- Holds all connectors of a dispensing robot, facing the rear, at the end of its base plate.
- Datum: base plate's end face; x from the slide's centre line toward the cables, y up from the plate's underside.
- Base plate: 10 mm thick, from x = −25 to 37, M4 threads at x = −15, 7 and 29, y = 5.
- The beam under it is up to 64 mm wide, so it may reach x = 32; its corner may be square.
- Connectors: six M12 sockets with M16 bodies, 20 mm flanges and nuts 19 mm across flats; two M12 hose unions with 15 mm nuts. Their bodies suit a wall of about 4 mm.
- Four sockets and both unions serve lines that come from a cable tray centred at x = 142. Two sockets serve a motor near x = 60.
- The tray stands on the panel at y = 21, on two M3 screws at x = 130 and 154.
- A user may push or pull 50 N on any connector.
- 10 a year.

The connectors want a thin wall, but the panel hangs out 150 mm sideways from its screws. I mill it from 10 mm 6061-T6 plate and leave 4 mm only where the nuts sit. An 8 mm high rib keeps the full thickness between them. It also holds the tray's threads. Sheet would need a separate stiffener.

A pull of 50 N on the outer union puts 50 × 131 / (8 × 10² / 6) = 49 MPa on the rib's root.

Four sockets stand in a row at 25 mm pitch, which leaves 3 mm between the nuts' corners, with the unions beyond them. The other two stand on a post above the row; 50 N on the upper one puts 50 × 23 / (7.8 × 4² / 6) = 55 MPa on the wall beside the lower. The row hangs 11 mm below the base plate, so the lower edge slopes down only beside the beam, which may reach x = 32. The slope's corner lies at x = 35, and its rounding starts at x = 32.5. With the corner at x = 30 the edge would already be 2 mm below the base plate at x = 32, and the panel would strike the beam. Outline, recesses and holes need one set-up; the tray's threads are tapped in a jig.

The model, in CadQuery:

```python
"""Socket panel. Its front lies on z = 0, against the base plate's tail; the plugs come from +z."""

import cadquery as cq

PITCH = {2.5: 0.45, 3: 0.5, 4: 0.7, 5: 0.8, 6: 1, 8: 1.25}
TAP_DRILL = {2.5: 2.05, 3: 2.5, 4: 3.3, 5: 4.2, 6: 5, 8: 6.8}
CLEARANCE = {2.5: 2.9, 3: 3.4, 4: 4.5}
LEAD_IN = 0.3
DRILL_POINT = 0.18  # length of a 140 degree point, over the drill's diameter
WIDE_WIDTH = 74  # of the slide; half of it gives the base plate's edge at x = 37
PLATE_T, PLATE_R = 10, 4
TAIL_W = 62
X_LOOP_X = -142
TRAY_SCREWS = [(-12, 0), (12, 0)]
SOCKET_PANEL_T, SOCKET_HOLE, UNION_HOLE, SOCKET_MARGIN = 4, 16.2, 12.2, 12  # M12 panel sockets, bulkhead unions
SOCKET_ROW, ROW_SOCKETS, ROW_UNIONS, POST_X, POST_SOCKETS = 1, range(127, 51, -25), (170, 150), 102, (33, 56)  # the row takes the lines from the cable tray, the post those of the motor near x = 60
PANEL_END, PANEL_TOP, PANEL_KNEE, PANEL_R, PANEL_REBATE_R, PANEL_SCREWS = 180, 21, 35, 6, 9, (-29, -7, 15)  # PANEL_KNEE: the lower edge slopes down from here, its rounding clear of a beam that reaches x = 32


def block(x, y, z, r):
    """A box between three pairs of limits, its edges along z rounded."""
    return (
        cq.Workplane("XY")
        .box(x[1] - x[0], y[1] - y[0], z[1] - z[0], centered=False)
        .translate((x[0], y[0], z[0]))
        .edges("|Z")
        .fillet(r)
    )


def slab(corners, thickness):
    """A plate on z = 0, from its corners (x, y, radius)."""
    plate = cq.Workplane("XY").polyline([corner[:2] for corner in corners]).close().extrude(thickness)
    for x, y, r in corners:
        plate = plate.edges(cq.selectors.NearestToPointSelector((x, y, thickness / 2))).fillet(r)
    return plate


def span(width, middle=0):
    return (middle - width / 2, middle + width / 2)


def tapped_hole(d, depth):
    """The cutter of a blind tapped hole that enters along -y, its mouth at the origin."""
    r, drill_r = d / 2, TAP_DRILL[d] / 2
    run_on = depth + 1.6 * PITCH[d]
    outline = [(0, 0), (r + LEAD_IN, 0), (r, -LEAD_IN), (r, -depth),
               (drill_r, -depth), (drill_r, -run_on), (0, -run_on - DRILL_POINT * TAP_DRILL[d])]
    return cq.Workplane("XY").polyline(outline).close().revolve(360, (0, 0), (0, 1))


def socket_spots():
    """In the row encoder and motor of the robot's Z axis, then of its Y axis; on the post motor and encoder of its X axis."""
    return [(x, SOCKET_ROW) for x in ROW_SOCKETS] + [(POST_X, y) for y in POST_SOCKETS]


def union_spots():
    return [(x, SOCKET_ROW) for x in ROW_UNIONS]


def panel_screws():
    return [(-x, PLATE_T / 2) for x in PANEL_SCREWS]


def panel_outline():
    foot, low, top, (near, far) = WIDE_WIDTH / 2 - TAIL_W, SOCKET_ROW - SOCKET_MARGIN, POST_SOCKETS[-1] + SOCKET_MARGIN, span(2 * SOCKET_MARGIN, POST_X)
    return [(foot, 0, PLATE_R), (PANEL_KNEE, 0, PANEL_R), (PANEL_KNEE - low, low, PLATE_R), (PANEL_END, low, PLATE_R), (PANEL_END, PANEL_TOP, PLATE_R), (far, PANEL_TOP, PANEL_R),
            (far, top, PLATE_R), (near, top, PLATE_R), (near, PANEL_TOP, PANEL_R), (PANEL_KNEE, PANEL_TOP, PLATE_R), (foot, PLATE_T, PLATE_R)]


def panel_rebates(beyond):
    """Room for the nuts, under and over a rib; beyond: a place outside the panel."""
    return [((ROW_SOCKETS[-1] - SOCKET_MARGIN - 1, beyond), (-beyond, SOCKET_ROW + SOCKET_MARGIN)), ((-beyond, beyond), (PANEL_TOP, beyond))]


panel = slab(panel_outline(), PLATE_T)
for x, y in panel_rebates(2 * PANEL_END):
    panel = panel.cut(block(x, y, (0, PLATE_T - SOCKET_PANEL_T), PANEL_REBATE_R))
for spots, d in ((socket_spots(), SOCKET_HOLE), (union_spots(), UNION_HOLE), (panel_screws(), CLEARANCE[4])):
    panel = panel.cut(cq.Workplane("XY").pushPoints(spots).circle(d / 2).extrude(PLATE_T))
for x, _ in TRAY_SCREWS:
    panel = panel.cut(tapped_hole(3, 5.8).translate((x - X_LOOP_X, PANEL_TOP, PLATE_T / 2)))

result = panel
```
